Two narrow doors, 550 and 380 mm wide and 2,100 mm high, must hold open at 95 degrees in a 20 m/s wind. This arm links the sill to the door.

Measure from the hinge axis. The arm turns on an upright pin, 16 mm thick and 20 mm long, 110 mm along the wall and 65 mm behind the axis. Its other end carries a knob with an M12 stud, which slides in a track on the door. At 95 degrees the knob stands 29.9 mm along the wall and 82.9 mm in front of the axis; there it drops about 4 mm into a keyhole and locks. The user lifts it to close.

Between the pin's shoulder and the track there are 11 mm of height.

Wind of 300 Pa on the wider door, with a lever of 66 mm, puts 1.45 kN through the arm. The 790 mm leaf that hangs on each door's free edge isn't counted in this. Wind that pushes the door shut can blow that leaf out in line with it, where a strip stops it; the two then catch the wind as one door 1,340 mm wide, and put 8.6 kN through the arm. The knob's collar takes it 7 mm above the arm's top.

Damp sill; 600 a year.

The open position fixes the length: 80.1 mm along the wall and 147.9 mm across it make 168.2 mm between centres. The rest is a flat bar with round ends, laser-cut from 10 mm S700MC and zinc-plated against the damp.

10 mm leaves 1 mm under the track and gives the M12 stud a threaded hole 10 mm deep. The knob is loaded 12 mm above the arm's mid-plane, so it bends the arm: 1,450 x 12 = 17.4 N m on (32 - 12) x 10² / 6 = 333 mm3, or about 52 MPa. The straight pull adds 7 MPa.

That holds for the narrow door alone. With the outer leaf in line, 300 Pa x 2.1 m x 1.34² / 2 = 566 N m, and on 66 mm that is 8.6 kN. The arm then sees 310 MPa in bending and 43 MPa in compression, about 350 MPa in all. S235 yields at 235 and would bend, so the steel is S700MC, which yields at 680 MPa or more in this thickness.

The same 8.6 kN goes through the arm's neighbours. The pin is loaded 5 mm above its shoulder, sees about 107 MPa there and holds in S235. Its weld, 36 mm below the arm's mid-plane, takes 310 N m and must still be checked.

The knob's stud is 9.6 mm thick under its shoulder: 8,600 x 7 = 60 N m makes up to 690 MPa there, too much for its C45. Its designer is asked for 42CrMo4, quenched and tempered to yield at 750 MPa or more.

In the track, the wind presses the knob's 20 mm collar toward the 16.6 mm slot and wedges it open. The strip beside the keyhole is only 8 mm wide and 4 mm thick. It is pushed aside with 2.5 to 4 kN, 7 mm from its narrowest point, and pulled along with 2.4 to 2.8 kN, 7 mm off its middle. Together that is 34 to 48 N m on 4 x 8² / 6 = 43 mm3, or about 800 to 1,100 MPa, and the straight pull adds 80: too much for its S235, and for S700MC as well. Its designer is asked for S700MC, folded to an inside radius of 8 mm, and for a strip 16 mm wide beside the keyhole. There the worst case is 4 x 7 + 2.8 x 11 = 59 N m on 171 mm3, with the pull about 390 MPa. The wider part must end 95 mm along the door from the hinge axis, so that it swings past the pin with 5 mm to spare. Until knob and track are changed, the stay can't be trusted with the outer leaf in line.

At the pin the hole is 16.6 mm. As the knob drops 4 mm, the arm tilts 1.4 degrees, which takes up 0.24 mm over its thickness; a close fit would jam. The 32 mm width leaves 7.7 mm of steel on each side of that hole.

With a lever of only 66 mm, these stays work harder for their size of door than longer ones would, so they are to be tested in wind, with the outer leaf hung on.

The model, in FreeCAD:

```python
"""Short stay arm. The origin is on the pin's axis, at the arm's underside; the knob's end lies toward +x."""

import FreeCAD as App
import Part
from FreeCAD import Vector
from math import cos, hypot, radians, sin

HINGE_T = 8
DOOR_SWING = 95
STAY_Y = 57
STAY_W = 32
STAY_T = 10  # in S700MC: S235 would bend with the outer leaf blown in line
STAY_HOLE = 16.6
TRACK_Y = 29


class Stay:
    """A door stay. pivot and reach: how far the pin lies along the wall, and the knob along the door, from the hinge axis.
    STAY_Y and TRACK_Y count from the shut door's outer face, which is HINGE_T behind that axis."""

    def __init__(self, pivot, reach):
        swing, depth = radians(DOOR_SWING), TRACK_Y + HINGE_T
        self.arm = hypot(reach * cos(swing) + depth * sin(swing) - pivot, reach * sin(swing) - depth * cos(swing) + STAY_Y + HINGE_T)


SHORT_STAY = Stay(110, 80)


def slot(length, width):
    r = width / 2
    return Part.Face(Part.Wire([
        Part.LineSegment(Vector(0, -r, 0), Vector(length, -r, 0)).toShape(),
        Part.Arc(Vector(length, -r, 0), Vector(length + r, 0, 0), Vector(length, r, 0)).toShape(),
        Part.LineSegment(Vector(length, r, 0), Vector(0, r, 0)).toShape(),
        Part.Arc(Vector(0, r, 0), Vector(-r, 0, 0), Vector(0, -r, 0)).toShape(),
    ]))


stay = SHORT_STAY

part = slot(stay.arm, STAY_W).extrude(Vector(0, 0, STAY_T))
part = part.cut(Part.makeCylinder(STAY_HOLE / 2, STAY_T))
part = part.cut(Part.makeCylinder(12 / 2, STAY_T, Vector(stay.arm, 0, 0)))

result = part
Part.show(result)
```
